Wanted: the left pusher propeller for a toy plane that flies at about 9 m/s, 3,840 a year.

- Shaft: plain, 1 mm across, standing 6 mm out behind the motor's rear face. It turns clockwise seen from behind, at up to 30,000 rpm.
- Motor: 0.8 mN m in continuous use.
- Thrust: 0.18 N at rest.
- Wing: its underside is 4.3 mm above the shaft. The blades pass through a slot 59 mm across the span and 7 mm fore and aft, centred 6 mm behind the motor's face.

Pupils pull a damaged one off and push a new one on without tools. It will strike grass now and then.

The slot allows a disc of about 51 mm: it cuts the wing over 50 mm and leaves 4 mm at each end. At that size 0.18 N takes 1.1 W in the ideal case. The motor gives 0.8 mN m x 2,618 rad/s = 2.1 W at 25,000 rpm, so a simple two-blade shape has room for its losses. A pitch of 30 mm advances 15 m/s at 30,000 rpm, well above flying speed.

PA6 bends in grass where a brittle plastic would snap, and moulding gives the twisted blades at no extra work. They are 0.6 to 1.1 mm thick at mid-chord outside the hub. At 30,000 rpm each pulls with about 10 N on 2 mm² at the hub, or 5 MPa.

The 3.8 mm hub clears the wing by 2.4 mm. Its bore is square, 0.9 mm across flats, and the round shaft crushes the flats for a grip meant to pull off by hand; that force is to be tested. The bore is blind, 5 mm deep: thrust presses its floor against the shaft's end, and the hub stays 1 mm clear of the motor.

The model, in CadQuery:

```python
"""Left propeller. The origin is on the shaft's axis at its free end, 6 mm behind the motor's face; z points forward, toward the motor."""

import math
import cadquery as cq

PROP_PITCH = 30
PROP_CAMBER = 0.04
BLADE_EDGE = 0.4
BLADE_ROWS = [(1, 2.2, 1.1), (4.5, 3, 1), (9, 4.6, 0.85), (14, 5.6, 0.75), (19, 5.6, 0.7), (22.5, 4.8, 0.65), (24.7, 3.3, 0.6), (25.5, 1.8, 0.6)]
BLADE_STEEPEST = 42
HUB_D, HUB_FRONT, HUB_REAR = 3.8, 5, 2.5
HUB_FLATS, HUB_CORNER_R, HUB_MOUTH_D = 0.9, 0.2, 1.6  # a square bore: the 1 mm shaft crushes its flats and seats on its floor


def sin(degrees):
    return math.sin(math.radians(degrees))


def cos(degrees):
    return math.cos(math.radians(degrees))


def blade_line(radius, chord, hand):
    """Trailing edge, crest and leading edge of the camber line, as (y, z), for the blade along +x; z points forward."""
    angle = min(math.degrees(math.atan(PROP_PITCH / (2 * math.pi * radius))), BLADE_STEEPEST)
    y, z = hand * chord / 2 * cos(angle), chord / 2 * sin(angle)
    return [(-y, -z), (0, PROP_CAMBER * chord / cos(angle)), (y, z)], angle


hand = 1

sections = []
for radius, chord, thick in BLADE_ROWS:
    line, angle = blade_line(radius, chord, hand)
    rises = (BLADE_EDGE / 2, thick / 2 / cos(angle), BLADE_EDGE / 2)
    front, back = ([(y, z + way * rise) for (y, z), rise in zip(line, rises)] for way in (1, -1))
    section = (
        cq.Workplane("YZ", origin=(radius, 0, 0))
        .spline(front, parameters=[0, 1, 2])
        .lineTo(*back[2])
        .spline(back[::-1], parameters=[0, 1, 2])
        .close()
    )
    sections.append(section.val())
blade = cq.Workplane(obj=cq.Solid.makeLoft(sections))

hub = (
    cq.Workplane("XZ")
    .polyline([(0, -HUB_REAR), (HUB_D / 4, -HUB_REAR), (HUB_D / 2 - 0.05, 1 - HUB_REAR), (HUB_D / 2, 0), (HUB_D / 2 - 0.4, HUB_FRONT), (0, HUB_FRONT)])
    .close()
    .revolve(360, (0, 0, 0), (0, 1, 0))
)
bore = cq.Workplane("XY").rect(HUB_FLATS, HUB_FLATS).extrude(HUB_FRONT).edges("|Z").fillet(HUB_CORNER_R)
mouth = cq.Solid.makeCone(HUB_FLATS / 2 - 0.05, HUB_MOUTH_D / 2, 0.6, pnt=cq.Vector(0, 0, HUB_FRONT - 0.6))

result = (
    hub.union(blade)
    .union(blade.rotate((0, 0, 0), (0, 0, 1), 180))
    .cut(bore)
    .cut(cq.Workplane(obj=mouth))
)
```
